When a car-charging plug hangs on the wall, this part keeps rain and insects out of its nose. The driver pulls it off with one hand at every charge and pushes it back afterwards.

Datum: nose axis, z = 0 at the flange. The nose is round, 43.8 mm across at the flange and 43.2 at its tip, at z 33.5. Below it runs a key 4 mm wide that reaches 24.9 mm from the axis and narrows slightly forward. Above, the latch's hook comes down to 25 mm from the axis between z 23 and 29; touching it is allowed, lifting it is not.

A 3 mm EPDM cord, vulcanised on below the key near the flange, ties it to the cable.

Outdoors, -30 to 50 °C, wet or gloved fingers. 30,000 a year.

It should seal all round yet come off easily, and those two pull against each other. I let it grip the round nose only at the mouth: a band up to z 8 has a 43 mm bore, about 0.7 mm smaller than the nose. Beyond it the round bore opens to 44.6 mm, so that most of the nose's surface doesn't rub.

To come off easily it must also let air in. The nose is sealed behind its contacts, and about 27 cm³ of air is shut in, with the clearance round the nose. Without a vent, if the band holds tight, the first 10 mm of pull would stretch that to 42 cm³, and the suction across the 43.5 mm nose would reach about 54 N, less what the soft end wall gives. So two 1 mm holes go through the underside at z 30, 8 mm to either side of the key's middle. A brisk pull, 10 mm in a fifth of a second, draws 15 cm³ through them in jets of about 80 m/s; that takes under 4 kPa, or about 5.5 N on the nose. Facing down, the holes keep the rain out, and they are too narrow for most insects.

The key needs its own channel, 3.6 mm wide, so that the seal closes over it too. The channel keeps that width to its end, so it also pinches the key lightly up to about z 23. A lobe outside keeps about 3.7 mm of rubber round it.

EPDM stands sun and frost and bonds to the cord. A tapered tail below the key receives it.

The outside is 50 mm across, which just fits under the hook. The end wall is 2.5 mm thick. Three ribs on each side, 0.8 mm high, give wet fingers a hold; they sit at the sides, where the hook doesn't pass. It is compression moulded.

The model, in CadQuery:

```python
"""Cap."""

import cadquery as cq

NOSE_D = 43.8
NOSE_L = 33.5
NOSE_KEY = (4, 3)
CAP_D, CAP_L, CAP_GAP, CAP_TAIL, TETHER_D = 50, 36, 0.5, 32, 3
CAP_RIBS, CAP_RIB_R, CAP_RIB_H = (9, 17.5, 26), 20, 0.8
CAP_BAND = 8
VENT_D, VENT_X, VENT_Z = 1, 8, 30


def cap_rib():
    rib = cq.Workplane("XY").cylinder(2, CAP_RIB_R).edges("%CIRCLE").fillet(CAP_RIB_H + 0.1)
    return rib.rotate((0, 0, 0), (0, 0, 1), 90)


low = -NOSE_D / 2 - NOSE_KEY[1]
key = (
    cq.Workplane("XY", origin=(0, low + 2, CAP_GAP))
    .rect(NOSE_KEY[0] + 7, 11)
    .extrude(CAP_L - CAP_GAP)
    .edges("|Z")
    .fillet(3)
)
cap = (
    cq.Workplane("XY", origin=(0, 0, CAP_GAP))
    .circle(CAP_D / 2)
    .extrude(CAP_L - CAP_GAP)
    .union(key)
    .faces(">Z")
    .edges()
    .fillet(1.5)
)

# Three grip ribs a side, and the root of the strap
for s in (-1, 1):
    for z in CAP_RIBS:
        cap = cap.union(cap_rib().translate((s * (CAP_D / 2 + CAP_RIB_H - CAP_RIB_R), 0, z)))
strap = (
    cq.Workplane("YZ")
    .polyline([(-CAP_TAIL, CAP_GAP), (low - 2, CAP_GAP), (low - 2, 7), (-CAP_TAIL, CAP_GAP + TETHER_D)])
    .close()
    .extrude(2, both=True)
)
cap = cap.union(strap)

# a band at its mouth grips the nose all round, over the key too
keyway = (
    cq.Workplane("XY", origin=(0, low + 2.7, 0))
    .rect(NOSE_KEY[0] - 0.4, 5)
    .extrude(NOSE_L)
    .edges("|Z")
    .fillet(0.8)
)
mouth = cq.Workplane("XY").circle(NOSE_D / 2 - 0.4).extrude(NOSE_L).union(keyway)
bore = cq.Workplane("XY", origin=(0, 0, CAP_BAND)).circle((NOSE_D + 0.8) / 2).extrude(NOSE_L - CAP_BAND)

# Two vents through the underside, past the band, let air in as the cap is pulled off
vents = (
    cq.Workplane("XZ", origin=(0, 0, VENT_Z))
    .pushPoints([(-VENT_X, 0), (VENT_X, 0)])
    .circle(VENT_D / 2)
    .extrude(CAP_D / 2)
)

result = cap.cut(mouth).cut(bore).cut(vents)
```
